The lower mouth of a toy dinosaur shows white teeth and swings on a pin inside the head. One part is to provide the teeth, carry the jaw and guard the throat.

Origin: the hinge axis, on the middle plane.
- Hinge: a still 3 mm steel pin. Round it, neck parts fill 10.8 mm to each side of the middle.
- Neck: a 16 mm tube comes up through the floor of the mouth, its axis 13 mm ahead of the hinge. It stands within 3 degrees of square to the wide open jaw, which swings 38 degrees to shut.
- Head: with the mouth wide open, the lower edge of a skirt behind the palate, 33 mm wide, hangs 16 mm above the axis and 21 mm ahead. Ribs at the corners of the mouth reach in to 21.3 mm from the middle.
- Jaw shell: bears from below, 6.6 mm under the axis, and is fixed on the middle line 53 and 72 mm ahead.
- Tongue: two 2.9 mm pegs, 36 and 79 mm ahead.
- Closing spring: its wire pushes rearward on the left side, 6.8 mm above the axis, with up to 42 N mm.
- Opening lever: works on the right side from the front, up to 9 mm above the axis. A spring hook holds it there from behind, 6.8 mm above the axis, with up to 84 N mm when a hand forces the mouth shut.
- Fingers in the mouth must not reach the springs.
- Teeth must be blunt.

Quantity: 100,000 a year.

Teeth alone could be soft, but this part also carries the hinge and the spring loads. It is therefore injection moulded in white ABS.

A tray 1.6 mm thick lies on the jaw shell and carries 14 blunt teeth. It has 2.4 mm holes for the two screws and 3.3 mm holes for the tongue's pegs.

Two hinge arms, 2.6 mm thick, stand 12.3 mm from the middle, just clear of the neck parts. Their 3.2 mm holes run on the pin and have a lead-in outside. Each arm rises into a post 9 mm above the axis, which gives spring and lever something to push on. At 6.8 mm, the worst 84 N mm is 12 N.

Cheeks, two cross walls and a low rim round the neck opening close the way to the springs, together with the neck between the walls, the skirt above them and the head's ribs outside the cheeks. Everything stands upright on the tray, so the mould opens straight. Only the hinge holes need side cores.

The model, in CadQuery:

```python
"""Lower teeth."""

from math import cos, pi, sin
import cadquery as cq

DRAFT = 0.55  # of the upright plates and walls
TRAY = [(-8.6, 18.1), (-24, 20.7), (-38, 21.3), (-50, 21), (-66, 20), (-78, 17.4), (-87, 12), (-91.6, 5), (-92.2, 0)]
TRAY_Z, TRAY_THICK = -6.6, 1.6
THROAT_WALL = (-20.1, -18.3, 8.6, 14.5)
THROAT_RIM = (2.3, -0.6)
LOWER_TEETH = [(-89.2, 3.7, 4.4, 6.6, 80), (-85.2, 10.1, 3.8, 7.4, 42), (-77, 14.9, 5, 10.4, 22), (-66.4, 17.3, 1.8, 10.2, 7), (-56.2, 18.2, 1.4, 9.6, 3), (-46.4, 18.5, 2, 9.4, 1), (-36.8, 18.3, 3, 9, 0)]
TOOTH_THICK = 4
CHEEK = [(-32, TRAY_Z), (-31.5, 1.5), (-28, 5), (-24.6, 10.5), (-23.5, 19.4), (-14.5, 19), (-10.8, 11), (-9, 1), (-8.7, TRAY_Z)]
CHEEK_Y, CHEEK_TOE, HINGE_ARM_Y, HINGE_ARM_THICK = 20, 8, 12.3, 2.6
SMALL_SCREW = 2.2
HINGE_HOLE = 3.2
HINGE_POST = (3.6, 9)
TRAY_SCREWS = (-72, -53)
TONGUE_PEGS = (-79, -36)


def hoop(ring):
    points = [cq.Vector(*p) for p in ring]
    return cq.Wire.assembleEdges([cq.Edge.makeSpline(points, periodic=True, parameters=list(range(len(ring) + 1)))])


def dome(rings):
    """A solid lofted through closed rings, of which the first and the last are flat."""
    return cq.Solid.makeLoft([hoop(ring) for ring in rings])


def block(x0, x1, y0, y1, z0, z1):
    """A block that narrows upward by the draft."""
    return (
        cq.Workplane("XY", origin=((x0 + x1) / 2, (y0 + y1) / 2, z0))
        .rect(abs(x1 - x0), abs(y1 - y0))
        .extrude(z1 - z0, taper=DRAFT)
    )


def oval(length, width, count=12):
    return [(length / 2 * cos(2 * pi * k / count), width / 2 * sin(2 * pi * k / count)) for k in range(count)]


def tooth(x, y, root, tip, length, heading):
    rows = [(-0.05, 1), (0.3, 0.95), (0.55, 0.8), (0.75, 0.6), (0.9, 0.38), (1, 0.16)]
    rings = [[(u * size, v * max(size, 0.28), root + (tip - root) * share) for u, v in oval(length, TOOTH_THICK)] for share, size in rows]
    return cq.Workplane(obj=dome(rings)).rotate((0, 0, 0), (0, 0, 1), heading).translate((x, y, 0))


def fin(profile, y, thick):
    """A drafted upright plate; its profile is in x and z, and thick is measured at its foot."""
    low, high = min(z for _, z in profile), max(z for _, z in profile)
    plate = cq.Workplane("XZ", origin=(0, y + thick, 0)).polyline(profile).close().extrude(2 * thick)
    return plate.intersect(block(-150, 50, y - thick / 2, y + thick / 2, low, high + 1))


def hinge_hole(way):
    """Through one hinge arm, with a lead-in for the pin."""
    face = HINGE_ARM_Y + HINGE_ARM_THICK / 2
    rows = [(0, 9), (HINGE_HOLE / 2, 9), (HINGE_HOLE / 2, face - 0.5), (HINGE_HOLE / 2 + 0.6, face + 0.1), (HINGE_HOLE / 2 + 0.6, 60), (0, 60)]
    return cq.Workplane("XY").polyline([(r, way * y) for r, y in rows]).close().revolve(360, (0, 0, 0), (0, 1, 0))


def throat(z, rim=0):
    """A workplane at z with the outline of the throat, widened by the rim."""
    outline = (
        cq.Sketch()
        .rect(36 + 2 * rim, 2 * HINGE_ARM_Y - HINGE_ARM_THICK - 0.4 + 2 * rim)
        .vertices()
        .fillet(8 + rim)
    )
    return cq.Workplane("XY", origin=(-8, 0, z)).placeSketch(outline)


top = TRAY_Z + TRAY_THICK
deep, high = HINGE_POST
arm = [(-26, TRAY_Z), (-25.5, top + 0.5), (-2.2, 3.4), (0, 3.8), (0.05, high), (deep - 1, high), (deep, high - 1.2), (deep + 0.15, TRAY_Z)]
gum = [(-55, TRAY_Z), (-54.5, top + 0.5), (-41, -0.8), (-28, -0.8), (-27.5, TRAY_Z)]  # it ties the cheek to the row of teeth
front, back, inner, wall_top = THROAT_WALL

# round the neck, behind the tongue
hump = (
    throat(top, THROAT_RIM[0])
    .extrude(THROAT_RIM[1] - top, taper=1)
    .cut(throat(top).extrude(THROAT_RIM[1] - top, taper=-1))
    .faces(">Z")
    .edges()
    .fillet(0.9)
    .cut(cq.Workplane("YZ", origin=(front + 0.6, 0, 0)).rect(60, 60).extrude(60))
)

# a plate whose smooth edge runs from one rear corner round the front to the other
horseshoe = [*TRAY, *[(x, -y) for x, y in TRAY[-2::-1]]]
tray = (
    cq.Workplane("XY", origin=(0, 0, TRAY_Z))
    .moveTo(*horseshoe[0])
    .spline(horseshoe[1:], includeCurrent=True)
    .close()
    .extrude(TRAY_THICK)
    .cut(throat(TRAY_Z).extrude(TRAY_THICK))
    .faces(">Z")
    .workplane(origin=(0, 0, top))
    .pushPoints([(x, 0) for x in TRAY_SCREWS])
    .hole(SMALL_SCREW + 0.2)
    .faces(">Z")
    .workplane(origin=(0, 0, top))
    .pushPoints([(x, 0) for x in TONGUE_PEGS])
    .hole(3.3)
)

for x, y, tip, length, heading in LOWER_TEETH:
    for way in (1, -1):
        tray = tray.union(tooth(x, way * y, top, tip, length, way * heading))

for way in (1, -1):
    cheek = (
        fin(CHEEK, 0, 2)
        .rotate((CHEEK[0][0], 0, 0), (CHEEK[0][0], 0, 1), -way * CHEEK_TOE)
        .translate((0, way * CHEEK_Y, 0))
    )
    tray = tray.union(cheek)

tray = tray.union(hump)
for way in (1, -1):
    tray = (
        tray.union(block(front, back, way * inner, way * (CHEEK_Y - 1.7), TRAY_Z, wall_top))
        .union(fin(gum, way * (CHEEK_Y - 1.2), 3))
        .union(fin(arm, way * HINGE_ARM_Y, HINGE_ARM_THICK))  # hinge arms with their posts
    )
for way in (1, -1):
    tray = tray.cut(hinge_hole(way))

result = tray
```
